This shaft carries motor, tool and tool clamp of a 24,000 rpm router spindle. Distances start at its nose face.

- Holder: 7:24 taper, 22.225 mm at the face, 33 long; run-out 0.01 including bearings.
- Bearings: 30 mm bore from 17 to 53, 25 mm bore from 173 to 197. A ring fills 169 to 173. Nuts M30 x 1 and M25 x 1 clamp them from the ends.
- Rotor: bore 27.00 mm, from 78 to 148; 0.6 Nm.
- Gripper: 12.9 mm, entering from the nose. Its 2.3 mm long heads must open to 15.7 mm at 37, and stay shut from 40 on.
- Ejector: its 12.9 mm flange must stop at 90.
- Disc springs: 16 mm, on a bush standing at 94; up to 1.85 kN. A 7.8 mm drawbar runs through them, and its 16.05 mm nut slides behind.

Cutting adds 300 N sideways at the face. Build 1,500 a year.

Socket and journals must be hard, the threads tough. 20MnCr5 allows both: the shaft is gun-drilled, turned, case-hardened with soft threads, and ground.

**Clamp bore.** The socket's throat is 13.18 mm, so the 12.9 mm gripper passes. A 16.5 mm recess behind it gives the open heads 0.4 mm a side. A ramp then leads into the 13 mm bore that shuts them.

**Web.** From 90 to 94 mm the bore is only 8.2. One face of this web stops the ejector, the other carries the springs, which lie in a 16.1 mm bore.

**Outside.** A 36 mm collar locates the front bearings. The rotor's seat is 27.04 mm, for a 0.04 shrink fit. Two flats, 27 mm across, hold it while the front nut is tightened.

**Walls.** The nose thread leaves 3.3 mm round the socket, and the rear thread's relief 3.75 mm round the springs. Bending at the front bearings, 35 mm from the face, is 300 × 35 / 2,400 = 4.4 MPa.

CAD program (FreeCAD, mm):

```python
"""Shaft. Nut threads M30 x 1 and M25 x 1; behind the socket lie the gripper's recess, whose ramps close it both ways, and the cam bore."""

import FreeCAD as App
import Part
from FreeCAD import Vector

BARREL_D = 80
FRONT_T = 8
EDGE = 0.5
NECK = 2
SHRINK = 0.04
FRONT_BORE = 30
FRONT_W = 13
REAR_BORE = 25
REAR_W = 12
SPACER_L = 10
WAVE_L = 3
SHIM_T = 1
COVER_SHIM_T = 0.5
JACKET_L = 136
CORE_AT = 21
FRONT_SPIGOT = 2.5
HOUSING_L = 43
REAR_SPIGOT = 27
REAR_LIP = 3
CORE_L = 70
ROTOR_BORE = 27
GAUGE_D, TAPER, TAPER_L = 22.225, 7 / 24, 31
SHAFT_L = 208
SHOULDER_D = 36
SHOULDER_L = 6
RELIEF_W = 2.5
RELIEF_DEPTH = 0.7
UNDERCUT = 0.3
ROTOR_STOP_D, SHAFT_FLATS, SHAFT_FLATS_AT = 29, 27, (61, 71)
RECESS_D, CAM_D, CAM_AT, CAM_END, PASSAGE_D, STACK_BORE, STACK_SEAT = 16.5, 13, 41, 90, 8.2, 16.1, 94
Z_NOSE, Z_FRONT = 4, 10
Z_HOUSING = Z_FRONT + FRONT_T
Z_BEARING = Z_HOUSING + FRONT_SPIGOT + COVER_SHIM_T
Z_SHOULDER = Z_BEARING + 2 * FRONT_W + SPACER_L
Z_JACKET = Z_HOUSING + HOUSING_L
Z_CORE = Z_JACKET + CORE_AT
Z_FLANGE = Z_JACKET + JACKET_L
Z_REAR = Z_FLANGE - REAR_SPIGOT
Z_RING = Z_REAR + REAR_LIP
Z_REAR_BEARING = Z_RING + WAVE_L + SHIM_T
Z_REAR_NUT = Z_REAR_BEARING + 2 * REAR_W
JOURNAL_AT, SHOULDER_AT, ROTOR_AT = Z_BEARING - EDGE - Z_NOSE, Z_SHOULDER - Z_NOSE, Z_CORE - Z_NOSE
RING_AT, TAIL_AT = Z_RING - Z_NOSE, Z_REAR_NUT + EDGE - Z_NOSE
THROAT_D = GAUGE_D - TAPER * TAPER_L


def revolved(*corners):
    """Revolves a half section of (diameter, z) corners about Z; a third number chamfers its corner."""
    points = [Vector(c[0] / 2, 0, c[1]) for c in corners]
    outline = []
    for i, corner in enumerate(corners):
        p = points[i]
        if len(corner) == 3:
            for neighbour in (points[i - 1], points[(i + 1) % len(points)]):
                outline.append(p + (neighbour - p).normalize() * corner[2])
        else:
            outline.append(p)
    half = Part.Face(Part.makePolygon(outline + [outline[0]]))
    return half.revolve(Vector(0, 0, 0), Vector(0, 0, 1), 360)


def groove(inner, outer, z, width):
    return revolved((inner, z - width / 2), (outer, z - width / 2), (outer, z + width / 2), (inner, z + width / 2))


def flats(across, z, length):
    """Two spanner flats, square to Y."""
    return [Part.makeBox(BARREL_D, 4, length, Vector(-BARREL_D / 2, y, z)) for y in (across / 2, -across / 2 - 4)]


back, seat, waist, rotor_end = SHOULDER_AT + SHOULDER_L, ROTOR_BORE + SHRINK, ROTOR_BORE - 0.2, ROTOR_AT + CORE_L
part = revolved((0, 0), (FRONT_BORE, 0, 0.8), (FRONT_BORE, SHOULDER_AT), (SHOULDER_D, SHOULDER_AT, 0.3), (SHOULDER_D, back, EDGE), (ROTOR_STOP_D, back), (ROTOR_STOP_D, ROTOR_AT),
                (seat, ROTOR_AT), (seat, rotor_end), (waist, rotor_end + 2), (waist, RING_AT), (REAR_BORE, RING_AT), (REAR_BORE, SHAFT_L, 0.8), (0, SHAFT_L))
part = part.cut(revolved((0, 0), (GAUGE_D, 0), (THROAT_D, TAPER_L), (RECESS_D, TAPER_L + 2), (RECESS_D, CAM_AT - (RECESS_D - CAM_D) / 2), (CAM_D, CAM_AT), (CAM_D, CAM_END),
                         (PASSAGE_D, CAM_END), (PASSAGE_D, STACK_SEAT), (STACK_BORE, STACK_SEAT), (STACK_BORE, SHAFT_L - EDGE), (STACK_BORE + 2 * EDGE, SHAFT_L), (0, SHAFT_L)))
for d, z in ((FRONT_BORE, JOURNAL_AT - RELIEF_W / 2), (REAR_BORE, TAIL_AT + RELIEF_W / 2 - 1)):
    part = part.cut(groove(d - 2 * RELIEF_DEPTH, BARREL_D, z, RELIEF_W))
for d, z in ((FRONT_BORE, SHOULDER_AT - NECK / 2), (ROTOR_BORE, ROTOR_AT + NECK / 2), (REAR_BORE, RING_AT + NECK / 2)):
    part = part.cut(groove(d - 2 * UNDERCUT, BARREL_D, z, NECK))
for flat in flats(SHAFT_FLATS, SHAFT_FLATS_AT[0], SHAFT_FLATS_AT[1] - SHAFT_FLATS_AT[0]):
    part = part.cut(flat)

result = part.removeSplitter()
Part.show(result)
```
